Six rollers, 4 mm in diameter and 6 mm long, wedge outward against this ring to stop a drive from being turned back by its load. The ring sits in an aluminium housing, 56 mm outside over most of its length, in a bore of 35 H6 that is free for 7.1 mm from its floor, and once in place the rollers need a hard round track of 26.00 mm over a band from 0.8 to 6.8 mm above that floor. Three rollers at a time press on it with about 100 N each and pass 0.2 N m; it must not turn in the housing at up to 120 °C, and 2,000 a year are needed.

A roller pressed with 100 N makes about 500 MPa on the track, so the ring is turned from 100Cr6, hardened and ground.

Aluminium grows away from steel when hot: 11.6 × 10⁻⁶ × 35 × 100 K = 0.041 mm at 120 °C. The outside is therefore 35.08 js6, which gives 0.056 to 0.088 mm of interference. That leaves 0.015 mm in the worst case, and the roughness of ring and bore, about 2 and 4 µm, flattens by 0.8 × (2 + 4) µm = 0.005 mm. The remaining 0.010 mm holds about 6 N m against the 0.2 N m needed. At 35.07 js6 nothing would remain, and the smallest ring in the largest bore could turn at 120 °C. For fitting, the housing is warmed to 160 °C, where its bore has opened by 0.12 mm against at most 0.088 mm of interference.

The cold housing squeezes the ring, and the track closes by 0.015 to 0.025 mm. I grind it to 26.02 H6 beforehand, so it ends close to 26.00 mm. The ring is 7 mm long, which fills its seat to within 0.1 mm. The edges of its bore are broken by only 0.1 mm, which leaves a track from 0.1 to 6.9 mm above the floor and so covers the band. Edge breaks of 0.3 mm would end it at 6.7 mm, 0.1 mm short of the band at the open end. The rollers' ends are chamfered by 0.4 mm, so they bear only from 1.2 to 6.4 mm, and the track covers that. A 0.5 mm outer chamfer leads the ring in.

The part in build123d (millimetres):

```python
"""Lock ring."""

import math
from build123d import *

EDGE = 0.3  # edge break of turned pieces
LOCK_BORE = 26
LOCK_D = 35
LOCK_L = 7
LOCK_GRIP, LOCK_CLOSURE = 0.08, 0.02  # the ring is shrunk into the warmed housing and stays tight in a hot drive; its bore closes as it goes in


def contour(steps, start=0, inside=False):
    """The (r, z) points of a stepped shaft or bore, with a chamfer on every edge that stands out."""
    points, z, way = [], start, -1 if inside else 1
    for k, (d, long, *more) in enumerate(steps):
        before, after = [way * (d - steps[i][0]) / 2 if 0 <= i < len(steps) else math.inf for i in (k - 1, k + 1)]
        first, last = [max(min(more[0] if more else EDGE, rise, long / 2), 0) for rise in (before, after)]
        points += [(d / 2 - way * first, z), (d / 2, z + first), (d / 2, z + long - last), (d / 2 - way * last, z + long)]
        z += long
    return [p for p, q in zip(points, [None] + points) if q is None or math.dist(p, q) > 1e-6]


def half_section(points):
    """The face between a contour and the axis, to revolve about z."""
    with BuildSketch(Plane.XZ) as section:
        with BuildLine():
            Polyline((0, points[0][1]), *points, (0, points[-1][1]), close=True)
        make_face()
    return section.sketch


LOCK_RING, LOCK_RING_BORE = [(LOCK_D + LOCK_GRIP, LOCK_L, 0.5)], [(LOCK_BORE + LOCK_CLOSURE, LOCK_L, 0.1)]  # small edge breaks keep the rollers' band whole

with BuildPart() as ring:
    revolve(half_section(contour(LOCK_RING)), Axis.Z)
    revolve(half_section(contour(LOCK_RING_BORE, inside=True)), Axis.Z, mode=Mode.SUBTRACT)

result = ring.part
```
